Two fans cool a finned heat sink in a 1U mains switch, and their air has to stay among the fins. I need the piece that confines it.

Take the datum at the middle of the fin field, on top of the sink's base: x toward the fans, z up, mm. The sink runs from x = −125 to 125. Its ten fins span y = ±41.8 above their 1 mm root radii and stand 26 high. M3 threads are tapped in the base at x = ±90, y = ±49.5. The fans, each 40 square with a 37.4 bore, have their intake face at x = 137.65 and centres at y = ±20.5, z = 12.6. The tray's floor lies at z = −8, the cover's underside at z = 33.2.

Wiring runs in front of y = −56. Thyristor modules begin at y = 59; their nearest screws, at y = 65.65, are live at 230 V, with lugs pointing toward the fins. Ribbon cables cross at z = 30, all of them at x below −50.

Expect 12 m³/h, a 40 °C room and a sink some 22 K warmer. We build 2,000 units a year, one piece in each.

Air takes the easiest path, so the duct must fit closely round the fins and reach the fans. A plain hat section does the first, but only part of the second. Inside it is 86 mm wide and 26.5 mm high, which leaves 0.5 mm over the fins and 1.2 mm beside the outer ones just above their root radii.

It is 262 mm long. It starts flush with the sink's intake end and runs 12 mm past the other, stopping 0.65 mm short of the fans. If it ended with the sink, the fans would draw more air through the open gap and less along the fins.

Left plain, a hat still lets them draw air past the fins. Their bores rise 4.3 mm above its roof, and each side is open for 8 mm below the feet beyond the sink and for 2.5 mm beside the fans' frames: together some 470 mm², over a quarter of the area between the fins. So the roof has a lip at the fans' end, turned up to z = 32. Beyond the sink the walls run down to z = −7.5 in place of the feet, and their ends are turned in to y = ±39.5, in front of the frames. What stays open is clearance: slits of up to 1 mm and two notched corners round the duct's end, some 150 mm², and slits of 0.6 mm under the fans' frames and 1 mm between them, some 90 mm². Together that is about a seventh of the area between the fins.

I chose 0.5 mm flame-retardant polycarbonate film. It doesn't conduct, which matters with live lugs pointing at it, and it keeps its shape at the sink's 62 °C. The air only has to be guided, so thin film is enough.

The blank is laser cut and folded hot, first along three short lines across the fans' end, then along four parallel lines, so it needs no mould. Feet 10.5 mm wide take the M3 screws in 3.4 mm holes and end 5 mm short of the modules.

The part in CadQuery (millimetres):

```python
"""Air duct. Roofs the fins and carries on to the fans; its feet lie on z = 0."""

import cadquery as cq

M3_CLEAR = 3.4
SINK_L = 250
SINK_ROW = 49.5
DUCT_SCREW_X = 90
FILM, FILM_R = 0.5, 1
DUCT_L, DUCT_W, DUCT_H, DUCT_FOOT = 262, 87, 27, 10.5
FAN_END = DUCT_L - SINK_L / 2
LIP_TOP, WALL_END, WALL_TURN = 32, -7.5, 4  # above the fans' bores, just off the tray's floor, in front of the fans' frames
CORNER, SLOT = 2, 1  # notches that clear the bends, and a slot between the sink and the longer walls


def hat(width, height, foot, thickness):
    """The outline of a hat section with sharp bends, from its outside sizes."""
    outer = [(width / 2 + foot, thickness), (width / 2, thickness), (width / 2, height)]
    inner = [(width / 2 + foot, 0), (width / 2 - thickness, 0), (width / 2 - thickness, height - thickness)]
    return (
        outer
        + [(-u, v) for u, v in reversed(outer)]
        + [(-u, v) for u, v in inner]
        + list(reversed(inner))
    )


def turned_end(base, leg, turn=1):
    """The outline of a film that runs from the sink to the fans and turns there; the fold's sharp outside corner is (0, 0)."""
    start, bend, root = SLOT - (DUCT_L - SINK_L), FILM_R + FILM, 0.5 ** 0.5
    outside, inside = bend * (1 - root), bend - FILM_R * root  # middles of the arcs
    return (
        base.moveTo(start, 0)
        .lineTo(-bend, 0)
        .threePointArc((-outside, turn * outside), (0, turn * bend))
        .lineTo(0, turn * leg)
        .lineTo(-FILM, turn * leg)
        .lineTo(-FILM, turn * bend)
        .threePointArc((-inside, turn * inside), (-bend, turn * FILM))
        .lineTo(start, turn * FILM)
        .close()
    )


duct = (
    cq.Workplane("YZ", origin=(-SINK_L / 2, 0, 0))
    .polyline(hat(DUCT_W, DUCT_H, DUCT_FOOT, FILM))
    .close()
    .extrude(DUCT_L - CORNER)
)

# Insides of the bends, then their outsides
duct = (
    duct.edges("|X")
    .filter(lambda e: abs(e.Center().y) < DUCT_W / 2 + 1 and FILM / 2 < e.Center().z < DUCT_H - FILM / 2)
    .fillet(FILM_R)
)
duct = (
    duct.edges("|X")
    .filter(lambda e: abs(e.Center().y) < DUCT_W / 2 + 1 and not FILM / 2 < e.Center().z < DUCT_H - FILM / 2)
    .fillet(FILM_R + FILM)
)

# The feet end with the sink
duct = duct.cut(
    cq.Workplane("XY", origin=(SINK_L / 2, 0, 0)).box(DUCT_L, 2 * DUCT_W, 2 * CORNER, centered=(False, True, True))
)

# At the fans the roof turns up, and the walls, which run down to the floor there, turn in
roof_end = cq.Workplane("XZ", origin=(FAN_END, 0, DUCT_H - FILM))
duct = duct.union(turned_end(roof_end, LIP_TOP - DUCT_H + FILM).extrude(DUCT_W / 2 - CORNER, both=True))
for side in (-1, 1):
    wall_end = cq.Workplane("XY", origin=(FAN_END, side * DUCT_W / 2, WALL_END))
    duct = duct.union(turned_end(wall_end, WALL_TURN, -side).extrude(DUCT_H - CORNER - WALL_END))

screws = (
    cq.Workplane("XY", origin=(0, 0, -FILM))
    .rarray(2 * DUCT_SCREW_X, 2 * SINK_ROW, 2, 2)
    .circle(M3_CLEAR / 2)
    .extrude(3 * FILM)
)

result = duct.cut(screws)
```
